Middle section of a 25 mm gearbox housing. It also supports a gear pin and the output shaft's inner end. Datum: front seam, z = 0, on the shaft axis; mm.

- End plates: seams 14.4 apart; lips 23.16 across and 0.9 high enter both ends.
- Shaft bush on the axis: 3.03 outside, flange 3.8 × 0.5, thrust face at z = 5.15. Up to 160 N across it.
- Pin A, 1.97 thick, at (-3.2, 5.89): up to 220 N. A 9.2 wheel in front ends at z = 5.3; the next gear starts at 7.25. Each needs 0.15 end play.
- Pin B at (3.2, 5.89): a turning pinion, 5.04 across, spans z = 3.0 to 7.4.
- Two M2 screws at (±8.5, 0) run right through.
- Gears sweep to 11.3 from the axis; the outside may not exceed 25.
- Greased, indoors. 200,000 a year.

Two supports are wanted in the middle of a tube, so the tube gets a cross web, cast in one piece with it. Zinc die casting does that and cores the openings. The tube is then turned and bored from both ends, to a 0.9 mm wall between the 23.2 bore and the 25 outside, and the holes for the pin and the bush are reamed.

The web runs from z = 5.65 to 7.1, leaving 0.15 to the gear behind. Round pin A a pad stands 0.2 proud, so the front gear rubs near its bore and its teeth stay off the web. A pocket 9.3 across and 0.4 deep surrounds the pad.

At the pad the pin bears on 2 × 1.65 mm, so 220 N gives 67 MPa. The bush, less its chamfer, presses with 160 / (3 × 1.25) = 43 MPa. Zinc carries both.

The window for the pinion is 5.6 at its narrow end, 0.28 clear all round. It and the 2.4 screw holes widen forward by 3° a side, so their cores draw out to the front.

The part in CadQuery (millimetres):

```python
"""Sleeve. The seam with the face plate lies on z = 0."""

from math import radians, sqrt, tan
import cadquery as cq

END_PLAY = 0.15  # at each end of a shaft or a stack of gears
LEAD = 0.3  # rounds the corners of the pocket's floor
EDGE = 0.1  # broken edges
CAST_DRAFT = 3
CAST_FILLET = 0.4
BOX_D = 25
BOX_L = 23
FACE_RIM = 4
REAR_RIM = 4.6
SLEEVE_L = BOX_L - FACE_RIM - REAR_RIM
SLEEVE_BORE = 23.2
HOLE_PITCH = 17  # between the two M2 screws
SCREW_HOLE = 2.4
SCREW_BOSS_D = 4.2
WINDOW_D = 5.6  # passes the pinion on pin B
POCKET_D = 9.3  # in the web, behind the front gear on pin A
POCKET_DEPTH = 0.4
THRUST_PAD_H = 0.2  # stands over the web, and keeps the front gear's teeth off it
PIN_D = 2
PIN_RADIUS = 6.7
PIN_GAP = 6.4
PIN_A = (-PIN_GAP / 2, sqrt(PIN_RADIUS**2 - (PIN_GAP / 2) ** 2))
PIN_B = (PIN_GAP / 2, PIN_A[1])
LONG_WHEEL = 2
LONG_PINION = 4.4
LONG_GEAR_L = LONG_PINION + LONG_WHEEL
GEAR_5_Z = 2.9
GEAR_4_Z = GEAR_5_Z + LONG_PINION - 2 * END_PLAY
GEAR_3_Z = GEAR_4_Z + LONG_PINION - END_PLAY
WEB_Z = (GEAR_5_Z + LONG_GEAR_L + END_PLAY + THRUST_PAD_H, GEAR_3_Z - END_PLAY)
STUB_BUSH_D = 3
SCREW_SPOTS = [(HOLE_PITCH / 2, 0), (-HOLE_PITCH / 2, 0)]


def lean(height, angle):
    return height * tan(radians(angle))


def turned(corners):
    """A solid turned about Z from corners (radius, z)."""
    return cq.Workplane("XZ").polyline(corners).close().revolve(360, (0, 0, 0), (0, 1, 0))


def cone(d, z0, z1, draft):
    """A drafted boss or core pin: d across at z0, narrowing toward z1 (widening, if the draft is negative)."""
    return turned([(0, z0), (d / 2, z0), (d / 2 - lean(abs(z1 - z0), draft), z1), (0, z1)])


rim, bore, seat = BOX_D / 2, SLEEVE_BORE / 2, STUB_BUSH_D / 2
front, back = (z - FACE_RIM for z in WEB_Z)
pad, edge, mouth, floor = SCREW_BOSS_D / 2, POCKET_D / 2, front - THRUST_PAD_H - EDGE, front + POCKET_DEPTH

front_core = cq.Workplane("XY").circle(bore).extrude(front).faces(">Z").edges().fillet(CAST_FILLET)
rear_core = (
    cq.Workplane("XY", origin=(0, 0, back))
    .circle(bore)
    .extrude(SLEEVE_L - back)
    .faces("<Z")
    .edges()
    .fillet(CAST_FILLET)
)
body = (
    cq.Workplane("XY")
    .circle(rim)
    .circle(seat)
    .extrude(SLEEVE_L)
    .cut(front_core)
    .cut(rear_core)
    .faces("<Z or >Z")
    .edges()
    .chamfer(EDGE)
)

pocket = (
    turned([(pad - EDGE, mouth), (edge, mouth), (edge - EDGE, floor), (pad, floor)])
    .faces(">Z")
    .edges()
    .fillet(LEAD)
)
boss = cone(SCREW_BOSS_D + EDGE, floor, front - THRUST_PAD_H, CAST_DRAFT)
pin_hole = cq.Workplane("XY").circle(PIN_D / 2).extrude(SLEEVE_L)
body = (
    body.union(boss.translate((*PIN_A, 0)))
    .cut(pocket.translate((*PIN_A, 0)))
    .cut(pin_hole.translate((*PIN_A, 0)))
)

body = body.cut(cone(WINDOW_D, back, front, -CAST_DRAFT).translate((*PIN_B, 0)))
for spot in SCREW_SPOTS:
    body = body.cut(cone(SCREW_HOLE, back, front, -CAST_DRAFT).translate((*spot, 0)))

result = body
```
